The swivelling base of a truck's hand tiller carries the hinge above the cover and turns in bearings below it. Heights are from the deck's top, in mm; radii are from the swivel axis.

- Two ball bearings with 35 mm bores, at -84 to -70 and -8 to +6. The spindle slides in by hand, and mustn't lift out.
- An angle sensor's hub clamps on a 35 mm shaft from -110 to -92.
- A stop arm, a ring of 42.4 mm bore, is welded on with its top at +28.
- A cover, up to +60, has a slot 48 mm wide for this part. The slot's front corners lie at 34 mm radius and should be hidden.
- Hinge lugs are welded on at +121; their corners reach 33.5 mm radius.
- A 5 mm cable with its small plug passes down the middle.
- Load: 1,000 N down at 455 mm from the axis.
- 150 a year.

Spindle and base are turned in one from S355, which takes the lugs' and the arm's welds. Both bearing seats are cut in one chucking, so they line up.

The spindle is 34.98 mm and slides into the 35 mm rings. Its 40 mm shoulder rests on the upper ring, and a circlip groove under the lower one keeps it from lifting out. A 16 mm bore passes the cable and plug. At the upper bearing 1,000 N x 455 mm over 4,018 mm³ gives 113 MPa; fillets ease the steps. The bearing's corner may be as small as 1 mm, so a 1.2 mm fillet at its shoulder would be up to 0.2 mm too large: the ring could ride on the fillet instead of meeting the shoulder. This fillet is therefore 0.8 mm; the two higher up are 1.2 mm. At 0.8 mm the notch raises the 113 MPa about 2.3 times, to 260 MPa, which is still under the 315 MPa at which S355 bar this thick yields.

Above the arm, a 44 mm neck passes the cover's slot with 2 mm at each side. The base then widens to 82 mm at +63, just above the cover, and hides the slot's corners. It tapers to 70 mm at +121, where the lugs' corners still stand 1.5 mm inside its edge.

The part in FreeCAD (millimetres):

```python
"""Tiller foot. z runs up the swivel axis from the ground; the deck's top is at z = 954."""

import FreeCAD as App
import Part
from FreeCAD import Vector

FOOT_Z, FOOT_D, NECK_D, NECK_Z = (1017, 1075), (82, 70), 44, 982
SPINDLE_D, SPINDLE_BORE, SPINDLE_END, SPINDLE_FILLET = 35, 16, 842, 1.2
SPINDLE_PLAY = 0.02  # g6: the load turns with the spindle, so it slides into both inner rings by hand, and only the outer rings are pressed
TILLER_BEARING_Z = (870, 946)
SHOULDER_D = 40
SEAT_FILLET = 0.8  # at the upper bearing's shoulder: the bearing's corner may be as small as 1


def outline(points):
    """A face in the XZ plane through (x, z) or (x, z, corner radius); rounded corners are square ones."""
    corners = [Vector(p[0], 0, p[1]) for p in points]
    edges = []
    start = end = corners[0]
    for i in range(1, len(points)):
        corner = corners[i]
        if len(points[i]) > 2:
            r = points[i][2]
            following = corners[(i + 1) % len(corners)]
            a = corner + (corners[i - 1] - corner).normalize() * r
            b = corner + (following - corner).normalize() * r
            centre = a + b - corner
            middle = centre + (corner - centre).normalize() * r
            edges.append(Part.LineSegment(end, a).toShape())
            edges.append(Part.Arc(a, middle, b).toShape())
            end = b
        else:
            edges.append(Part.LineSegment(end, corner).toShape())
            end = corner
    edges.append(Part.LineSegment(end, start).toShape())
    return Part.Face(Part.Wire(edges))


def lathe(points):
    """Revolves a half section of (radius, z) about the z axis."""
    return outline(points).revolve(Vector(0, 0, 0), Vector(0, 0, 1), 360)


CIRCLIP = {10: (9.6, 1.1, 1), 20: (19, 1.3, 1.2), 35: (33, 1.6, 1.5)}  # DIN 471: groove's diameter and width, ring's thickness
CLIP_GAP = 0.1
BEARING_6007 = (35, 62, 14)


def tiller_foot_section():
    spindle, bore = (SPINDLE_D - SPINDLE_PLAY) / 2, SPINDLE_BORE / 2
    root, width, _ = CIRCLIP[SPINDLE_D]
    groove, shoulder = TILLER_BEARING_Z[0] - CLIP_GAP, TILLER_BEARING_Z[1] + BEARING_6007[2]
    return [(bore, SPINDLE_END), (spindle - 1, SPINDLE_END), (spindle, SPINDLE_END + 1), (spindle, groove - width), (root / 2, groove - width), (root / 2, groove), (spindle, groove),
            (spindle, shoulder, SEAT_FILLET), (SHOULDER_D / 2, shoulder), (SHOULDER_D / 2, NECK_Z, SPINDLE_FILLET), (NECK_D / 2, NECK_Z), (NECK_D / 2, FOOT_Z[0], SPINDLE_FILLET),
            (FOOT_D[0] / 2, FOOT_Z[0]), (FOOT_D[1] / 2, FOOT_Z[1]), (bore, FOOT_Z[1])]


def make_tiller_foot():
    return lathe(tiller_foot_section())


result = make_tiller_foot()
Part.show(result)
```
